- Closes the back of a delivery robot's base. A technician takes it off to change the battery; staff reach the main switch and charging socket through it.
- Datum: centre of the base; x left, y rearward, z from the ground.
- Two rails offer M4 nuts on the plane y 228, at x ±35, z 50 and 162.
- Plates inside: rear edges at y 239 (z 30 to 34) and y 243 (z 178 to 182).
- Deck above: lower edge z 182, half width 214.5, rear y 251.
- Side covers at x ±215.5 end near y 170 low down and 205 at the top; they should hide this cover's ends.
- Rocker switch: cut-out 19.2 x 13, panel 0.8 to 2.5 thick. Socket: 16 mm thread, standing 11.5 out from the panel's back.
- A soft flap, 82 x 44 with a 77 x 39 collar 5 deep, covers both.
- Kicks, mop water. 2,000 a year.

The cover wraps round a corner on each side and holds a recess, a flap seat and four screw seats. That is one moulding in black PC-ABS, 3 mm thick, drawn straight backward.

Four M4 screws go in from behind. Their wells bear directly on the rails at y 228, so the heads are sunk and the skin is not bent when they are tightened. The technician needs one key and no access from inside.

Switch and socket sit side by side on the floor of a recess at y 226, safe from kicks. There the wall thins to 2 mm, because the switch snaps only into panels up to 2.5 mm. The socket's front then ends at y 235.5, clear of the flap's collar. A shallow step round the recess lets the flap's plate lie below the surface.

The ends slope from y 166 at the bottom to 200 at the top, to stay behind the side covers. The top edge has draft too, and leaves about 0.6 mm to the deck at the ends and 1.1 mm at the back.

The model, in FreeCAD:

```python
"""Rear cover."""

import math
import FreeCAD as App
import Part
from FreeCAD import Vector

WALL, SEAM = 3, 1
DRAFT = 1
SEAM_X = 215  # middle of the seam to the side covers
BLACK_X = SEAM_X - SEAM / 2
WELL_D, WELL_WALL = 8.5, 2.5
SPRUE_DRILL, SPRUE_CUT = 5, 0.3  # a sprue is drilled off this deep into the hidden face
REAR_SPRUE = Vector(0, 242.3, 72)
BOW_R = 1500
REAR_PLANS = [(27, 212, 243, 243, 72, 66), (181.5, BLACK_X, 251, 251, 55, 42)]
SKIRT_Z = REAR_PLANS[0][0]
DECK_Z = 182
REAR_EDGE_Y, REAR_SEAT_Y = (166, 200), 228
PANEL_Z, PANEL_Y, PANEL_W, PANEL_H, PANEL_R, PANEL_T, PANEL_PITCH = 118, 226, 76, 38, 10, 2, 34
FLAP_Y = 246
FLAP_T = 2
FLAP_LAP = 3
PLATE_Z, PLATE_T, UPPER_Z = 30, 4, 178
FLOOR_Z = PLATE_Z + PLATE_T
CLEAR = {3: 3.4, 4: 4.5, 5: 5.5, 6: 6.6}  # ISO 273 medium
RAIL_PITCH = 70
RAIL_HOLE = 16
SWITCH_CUT_L = 19.2  # cut-out length
SWITCH_CUT_W = 13  # cut-out width
SOCKET_THREAD = 16  # thread, pitch 1 mm
FRONT = Vector(0, -1, 0)
BACK = Vector(0, 1, 0)

REAR_SCREWS = [(x, z) for z in (FLOOR_Z + RAIL_HOLE, UPPER_Z - RAIL_HOLE) for x in (RAIL_PITCH / 2, -RAIL_PITCH / 2)]


def tan(degrees):
    return math.tan(math.radians(degrees))


def line(a, b):
    return Part.LineSegment(a, b).toShape()


def arc(a, b, c):
    return Part.Arc(a, b, c).toShape()


def rounded(width, height, radius, y, z, inset=0):
    """An upright rectangle with round corners at the depth y, drawn in by inset."""
    w, h = width / 2 - inset, height / 2 - inset
    r = radius - inset if radius else 0
    k = r * (1 - math.sqrt(0.5))
    corners, edges = [], []
    for a, b in ((-1, -1), (1, -1), (1, 1), (-1, 1)):
        points = [
            Vector(a * w, y, z + b * (h - r)),
            Vector(a * (w - k), y, z + b * (h - k)),
            Vector(a * (w - r), y, z + b * h),
        ]
        corners.append(points if a == b else points[::-1])
    for i, corner in enumerate(corners):
        edges.append(line(corners[i - 1][2], corner[0]))
        if r:
            edges.append(arc(*corner))
    return Part.Wire(edges)


def drafted(width, height, radius, z, start, end, inset=0, draft=DRAFT):
    """A prism over the outline that narrows from start to end."""
    rings = [rounded(width, height, radius, y, z, inset + abs(y - start) * tan(draft)) for y in (start, end)]
    return Part.makeLoft(rings, True, True)


def peg(point, way, d, length, draft=DRAFT):
    """A round of diameter d at the point, that widens along the way."""
    return Part.makeCone(d / 2, d / 2 + length * tan(draft), length, point, way)


def well(point, way, length, bore):
    """A sunk screw seat that bears at the point: its outside, and the hole through it."""
    seat = point + way * WELL_WALL
    hole = peg(seat, way, WELL_D, length).fuse(peg(point - way * 0.5, way, bore, WALL + 1))
    return peg(point, way, WELL_D + 2 * WELL_WALL, length), hole


def sprue_mark(point, out):
    """What the drill leaves where it takes a sprue off."""
    floor, r = point - out * SPRUE_CUT, SPRUE_DRILL / 2
    return Part.makeCylinder(r, 2, floor, out).fuse(Part.makeCone(r, 0, r / tan(118 / 2), floor, out * -1))


def plan(z, half, front, rear, front_r, rear_r, inset=0):
    """The base from above: straight sides, bowed ends, round corners."""
    half, bow_r = half - inset, BOW_R - inset
    corners = []
    for way, reach, r in ((-1, front, front_r - inset), (1, rear, rear_r - inset)):
        bow = Vector(0, way * (reach - BOW_R), z)
        centre = Vector(half - r, bow.y + way * math.sqrt((bow_r - r) ** 2 - (half - r) ** 2), z)
        side = centre + Vector(r, 0, 0)
        end = bow + (centre - bow) * (bow_r / (bow_r - r))
        middle = centre + (side + end - centre * 2).normalize() * r
        corners.append((side, middle, end))
    (f_side, f_middle, f_end), (r_side, r_middle, r_end) = corners

    def flip(p):
        return Vector(-p.x, p.y, p.z)

    return Part.Wire([
        arc(flip(f_end), Vector(0, inset - front, z), f_end),
        arc(f_end, f_middle, f_side),
        line(f_side, r_side),
        arc(r_side, r_middle, r_end),
        arc(r_end, Vector(0, rear - inset, z), flip(r_end)),
        arc(flip(r_end), flip(r_middle), flip(r_side)),
        line(flip(r_side), flip(f_side)),
        arc(flip(f_side), flip(f_middle), flip(f_end)),
    ])


def tub(plans, low, high, inset=0):
    """The base's skin through two plans, from the height low to high."""
    rows = [[a + (b - a) * (z - plans[0][0]) / (plans[1][0] - plans[0][0]) for a, b in zip(*plans)] for z in (low, high)]
    return Part.makeLoft([plan(*row, inset) for row in rows], True, True)


def rear_body(inset=0):
    body = tub(REAR_PLANS, SKIRT_Z - 2, DECK_Z + 2, inset)
    recess = drafted(PANEL_W, PANEL_H, PANEL_R, PANEL_Z, PANEL_Y - inset * PANEL_T / WALL, 260, -inset, -DRAFT)
    flap_seat = drafted(PANEL_W, PANEL_H, PANEL_R, PANEL_Z, FLAP_Y - FLAP_T - inset, 260, -inset - FLAP_LAP - 0.5, -DRAFT)
    return body.cut(recess).cut(flap_seat)


def rear_wells():
    return [well(Vector(x, REAR_SEAT_Y, z), BACK, 30, CLEAR[4]) for x, z in REAR_SCREWS]


outsides, holes = zip(*rear_wells())

# top and bottom edges
top_z = REAR_PLANS[1][0]
band = drafted(600, top_z - SKIRT_Z, 0, (top_z + SKIRT_Z) / 2, REAR_EDGE_Y[0] - 5, 260, -0.3, 0.6)
cover = rear_body().common(band)

# hollow, with the screw wells left standing
cavity = rear_body(WALL)
for outside in outsides:
    cavity = cavity.cut(outside)
cover = cover.cut(cavity)

# leaning front ends
lean, rise = REAR_EDGE_Y[1] - REAR_EDGE_Y[0], DECK_Z - SKIRT_Z
ahead = Part.Face(Part.makePolygon([
    Vector(-300, REAR_EDGE_Y[0] - lean, SKIRT_Z - rise),
    Vector(-300, REAR_EDGE_Y[1] + lean, DECK_Z + rise),
    Vector(-300, 100, DECK_Z + rise),
    Vector(-300, 100, SKIRT_Z - rise),
    Vector(-300, REAR_EDGE_Y[0] - lean, SKIRT_Z - rise),
])).extrude(Vector(600, 0, 0))
cover = cover.cut(ahead)

for hole in holes:
    cover = cover.cut(hole)
cover = cover.cut(sprue_mark(REAR_SPRUE, FRONT))

switch_cut = Part.makeBox(
    SWITCH_CUT_L, WALL, SWITCH_CUT_W,
    Vector(-PANEL_PITCH / 2 - SWITCH_CUT_L / 2, PANEL_Y - WALL, PANEL_Z - SWITCH_CUT_W / 2),
)
socket_hole = Part.makeCylinder(SOCKET_THREAD / 2 + 0.1, WALL, Vector(PANEL_PITCH / 2, PANEL_Y, PANEL_Z), FRONT)  # GX16 panel hole
cover = cover.cut(switch_cut).cut(socket_hole)

result = cover
Part.show(result)
```
